Each side frame of a small aircraft's welded cabin is closed at the top by one longitudinal member; eight are needed a year. With y forward and z up from the ground, it sits on a 30 mm square rear pillar (y = -300 to -270) and on a front pillar that leans back 20 degrees and ends at y = 272 to 304, both cut level at z = 1310. The front former's flat web lies against the front pillar's face and continues upward in the same plane. Two roof beams, 30 mm square and centred at z = 1325, butt against the inner side at y = -285 and 262. In a hard landing they press down with 1.2 kN at the rear and 2.6 kN at the front.

Both roof beams arrive almost over the pillars, so the rail bends little. The front beam is about 26 mm behind the middle of its pillar: 2.6 kN x 26 mm = 68 N m. On a 30 x 30 x 3 tube (2,660 mm³) that is 25 MPa, well under the 110 MPa or so at which welded 6061-T6 yields. The 30 mm side is kept because it matches pillars and beams, so every joint has flush faces to weld along.

The tube is sawn from stock. Its rear end is square and flush with the pillar at y = -300. The front end is cut at 20 degrees, from y = 304 at the bottom to 293 at the top, so that the former's web lies flat on rail and pillar alike. There are no holes; beams and pillars are welded on.

The part in build123d (millimetres):

```python
"""Top rail. y is the brief's; x and z start on the tube's axis, which lies 1325 above the ground."""

from math import cos, radians, tan
from build123d import *

THIN = 1.21
ROOF = (210, 1385)
NOSE_JOINT = 255
NOSE_RAKE = 20
TUBE = 30
TUBE_WALL = 3
RAIL_Z = 1325
BULKHEAD_Y = -300
FORMER_AHEAD = 22


def joint_y(z):
    return NOSE_JOINT + (ROOF[1] - z) * tan(radians(NOSE_RAKE))


RAKE = tan(radians(NOSE_RAKE))
BULKHEAD_PLANE = Plane.XZ.offset(-BULKHEAD_Y)


def front_y(z):
    """The front face of the frame."""
    return joint_y(z) + (FORMER_AHEAD - THIN) / cos(radians(NOSE_RAKE))


def box_tube(width, height, wall):
    with BuildSketch() as s:
        Rectangle(width, height)
        Rectangle(width - 2 * wall, height - 2 * wall, mode=Mode.SUBTRACT)
    return s.sketch


def square_tube(side=TUBE, wall=TUBE_WALL):
    return box_tube(side, side, wall)


with BuildPart() as p:
    extrude(BULKHEAD_PLANE * square_tube(), amount=-800)
    split(bisect_by=Plane((0, front_y(RAIL_Z), 0), z_dir=(0, -1, -RAKE)))

result = p.part
```
